- Carries the turret of a desktop teaching arm and holds its turning drive. 100 a year, indoors.
- Datum: the posts' top plane and the turret axis; angles from the rear.
- Four M4 posts: radius 38 mm, at 0, 90, 180 and 270°.
- Drive, shaft up: output face at 37.5; round Ø42 for 38 below it, then 42.3 square; pilot Ø25 × 2; four M4 on Ø35, at 45°.
- Bearing 50 × 66 × 8: underside at 24, inner ring Ø55.6 outside. Its circlip is 2 thick and needs a groove Ø47 × 2.15.
- At radius 37: Ø5 stop pins at ±143°, an M5 switch at 160°, and driver access to M4 screws overhead at 20, 110, 200 and 290°.
- Sensor bracket: two M3, 33.5 out along 315°, 4.5 to each side.
- Room: radius 49; Ø62 above height 21; ceiling at 44.5.
- Load: 15 N·m tipping, 2.4 N·m twist.

Bearing and drive must share one axis, so I turn the journal and the Ø25 pilot in one chucking, from 6061 bar. A second chucking hollows the piece, and a jig places the holes.

The Ø43 bore clears the gearbox by 0.5 mm a side. A 4 mm roof at 37.5 mm takes its screws, and the square flange stays just below the pedestal.

The journal is Ø50.02, a light press, so the turret can't rock on it. It starts from a Ø55 shoulder, which touches the inner ring only. The circlip groove runs from 31.85 to 34 mm and keeps the ring on that shoulder; 2 mm of wall remain under it. At the journal, 15 N·m on a 50/43 mm tube gives under 3 MPa.

The flange is Ø89 and 5 mm thick, wide enough for everything at radius 37 and 38. Its stop-pin holes are 0.02 mm tight, and four 8 mm holes let the driver through.

CAD program (FreeCAD, mm):

```python
"""Pedestal."""

import math
import FreeCAD as App
import Part
from FreeCAD import Vector

TURN = 8
M3 = 3
M5 = 5
M4_CLEAR = 4.5
FIT = 0.02
PRESS = 0.02
LEAD = 0.3  # lead-in chamfers
FOOT_H = 3
BOTTOM_T = 2
BOTTOM_TOP = FOOT_H + BOTTOM_T
GEAR_PILOT = 25
GEAR_PCD = 35
POST_L, POST_R = 50, 38
PEDESTAL_Z = BOTTOM_TOP + POST_L
PEDESTAL_D, PEDESTAL_FLANGE, PEDESTAL_NECK, PEDESTAL_BORE, PEDESTAL_ROOF = 89, 5, 55, 43, 4
J1_FACE_Z, J1_MOTOR_TURN, DRIVER_HOLE = 92.5, 45, 8
SLEW_Z, SLEW = 79, (50, 66, 8)
SLEW_JOURNAL = SLEW[0] + PRESS
CIRCLIP_GROOVE = 47
CIRCLIP_SLOT = 2.15
CIRCLIP_T = 2
STOP_R = 37
STOP_PIN = (5, 18)
STOP_ANGLE = 143
HOME_ANGLE = 160
FLOOR_SCREW_R = 37
FLOOR_SCREW_ANGLE = 12
READER_ANGLE = 315
READER_SCREWS = [(33.5, -4.5), (33.5, 4.5)]


def polar(r, angle, start=(0, 0)):
    return start[0] + r * math.cos(math.radians(angle)), start[1] + r * math.sin(math.radians(angle))


def ring_of(r, count, first=0):
    return [polar(r, first + 360 * k / count) for k in range(count)]


def half_section(points):
    """The section (radius, z) of a round piece, to revolve about z."""
    corners = [Vector(r, 0, z) for r, z in points]
    return Part.Face(Part.makePolygon(corners + corners[:1]))


def pedestal_section():
    """Radius and height, from the flange's rim up the outside to the pilot and down the inside."""
    face, seat = J1_FACE_Z - PEDESTAL_Z, SLEW_Z - PEDESTAL_Z
    top, groove, r, land = face + PEDESTAL_ROOF, seat + SLEW[2] + CIRCLIP_T - CIRCLIP_SLOT, SLEW_JOURNAL / 2, (SLEW[0] - FIT / 2) / 2
    outside = [(PEDESTAL_D / 2, 0), (PEDESTAL_D / 2, PEDESTAL_FLANGE), (PEDESTAL_NECK / 2, PEDESTAL_FLANGE), (PEDESTAL_NECK / 2, seat), (r, seat), (r, groove),
               (CIRCLIP_GROOVE / 2, groove), (CIRCLIP_GROOVE / 2, groove + CIRCLIP_SLOT), (land, groove + CIRCLIP_SLOT), (land, top - 0.8), (land - 0.8, top)]
    inside = [(GEAR_PILOT / 2, top), (GEAR_PILOT / 2, face + LEAD), (GEAR_PILOT / 2 + LEAD, face), (PEDESTAL_BORE / 2, face), (PEDESTAL_BORE / 2, 0.5), (PEDESTAL_BORE / 2 + 0.5, 0)]
    return outside, inside


DRIVER_HOLES = ring_of(FLOOR_SCREW_R, 4, FLOOR_SCREW_ANGLE + TURN)
STOP_PINS = [polar(STOP_R, s * STOP_ANGLE) for s in (-1, 1)]
HALL_AT = polar(FLOOR_SCREW_R, HOME_ANGLE)
READER_HOLES = [polar(t, READER_ANGLE + 90, polar(r, READER_ANGLE)) for r, t in READER_SCREWS]

outside, inside = pedestal_section()
pedestal = half_section(outside + inside).revolve(Vector(0, 0, 0), Vector(0, 0, 1), 360)
holes = []
for d, places in ((M4_CLEAR, ring_of(POST_R, 4)), (DRIVER_HOLE, DRIVER_HOLES), (STOP_PIN[0] - PRESS, STOP_PINS), (M5, [HALL_AT]), (M3, READER_HOLES)):
    for x, y in places:
        holes.append(Part.makeCylinder(d / 2, PEDESTAL_FLANGE, Vector(x, y, 0)))
for x, y in ring_of(GEAR_PCD / 2, 4, J1_MOTOR_TURN):
    holes.append(Part.makeCylinder(M4_CLEAR / 2, PEDESTAL_ROOF, Vector(x, y, J1_FACE_Z - PEDESTAL_Z)))

result = pedestal.cut(holes)
Part.show(result)
```
